A wind-driven desert rover rolls on two large hoops, and this member carries the load between a hoop's hub and its rim. Measured from the axle's centre, the hub's socket has its floor at 33 mm and its mouth at 172; the rim's socket has its mouth at 585 mm and its floor at 621. Both bores are 16.3 mm. M3 bolts cross the member parallel to the axle at 47 and 160 mm, and along the rolling direction at 596 mm. A landing on rock presses it end to end with up to 430 N; under a harder blow it should bow and recover, not snap. It works in sand and sun, must be replaceable from stock in the field, and should weigh under 50 g. The rovers need 36 a year.

Stock tube of 16 mm slides into the 16.3 mm bores, so the piece only needs sawing and drilling. It is 588 mm long and fills the room from floor to floor. From its inner end, the 3.4 mm holes lie at 14, 127 and 563 mm, the last a quarter turn round from the others. All three lie inside the sockets, so the free span has no hole.

PVC bends a long way before it breaks. With a 1 mm wall the tube weighs about 39 g; a 2 mm wall would weigh about 72. At a hole, 430 N on 40 mm² is 11 MPa, which is low, so buckling decides. Over the free 413 mm it buckles at about 230 N with pinned ends and 920 N with fixed ones. The deep sockets lie between, so 430 N has to be proved by test.

The model, in build123d:

```python
"""Spoke: z runs outward from its inner end, which lies 33 from the axle's centre; x is parallel to the axle."""

from build123d import *

TUBE_D = 16
TUBE_WALL = 1
TUBE_HOLE = 25  # from a tube's end to its cross bolt
M3_HOLE = 3.4
HOOP_X, RIM_R = 350, 645
RIM_L = 419
CROSS_SEAT = 17
SPOKE_ROOT, SPOKE_SEAT = 33, 24  # from the axle; under the rim's corner
SPOKE_L = RIM_R - SPOKE_SEAT - SPOKE_ROOT
COUPLER_LIP = 2
CROSS_L = HOOP_X - CROSS_SEAT - COUPLER_LIP
HUB_BOLT_R = 47
SPOKE_SOCKET_BOLT = 160
FRAME_UP, FRAME_DOWN, BAR_SPAN = 528, 260, 565
CORNER_SEAT = 6
CORNER_FACE = 13
SLEEVE_SEAT = 15
UPPER_L, LOWER_L = FRAME_UP - SLEEVE_SEAT - CORNER_SEAT, FRAME_DOWN - SLEEVE_SEAT - CORNER_SEAT
BAR_SEAT = 2
BAR_L = BAR_SPAN / 2 - BAR_SEAT - CORNER_FACE - COUPLER_LIP
BAR_SLEEVE_BOLT = 12
X = Vector(1, 0, 0)
Y = Vector(0, 1, 0)


def aim(point, way):
    """A place at that point, with its z along that way."""
    way = Vector(way)
    return Location(Plane(point, x_dir=Y if abs(way.X) > 0.5 else X, z_dir=way))


TUBES = {  # length, and each cross hole: distance, diameter, direction
    "rim_tube": (RIM_L, [(TUBE_HOLE, M3_HOLE, X), (RIM_L - TUBE_HOLE, M3_HOLE, X)]),
    "spoke": (SPOKE_L, [(HUB_BOLT_R - SPOKE_ROOT, M3_HOLE, X), (SPOKE_SOCKET_BOLT - SPOKE_ROOT, M3_HOLE, X), (SPOKE_L - TUBE_HOLE, M3_HOLE, Y)]),
    "crossbar_half": (CROSS_L, [(CROSS_L - TUBE_HOLE, M3_HOLE, X)]),  # no hole at midspan, where it bends most
    "upper_upright": (UPPER_L, [(TUBE_HOLE, M3_HOLE, Y), (UPPER_L - TUBE_HOLE, M3_HOLE, Y)]),
    "lower_upright": (LOWER_L, [(TUBE_HOLE, M3_HOLE, Y), (LOWER_L - TUBE_HOLE, M3_HOLE, Y)]),
    "bottom_bar_half": (BAR_L, [(TUBE_HOLE, M3_HOLE, X)]),
    "top_bar_half": (BAR_L, [(BAR_SLEEVE_BOLT - BAR_SEAT, M3_HOLE, X)]),
}


def tube(length, holes, wall=TUBE_WALL):
    with BuildPart() as part:
        with BuildSketch():
            Circle(TUBE_D / 2)
            Circle(TUBE_D / 2 - wall, mode=Mode.SUBTRACT)
        extrude(amount=length)
        for at, d, way in holes:
            with Locations(aim((0, 0, at), way)):
                Hole(d / 2, TUBE_D)
    return part.part


result = tube(*TUBES['spoke'])
```
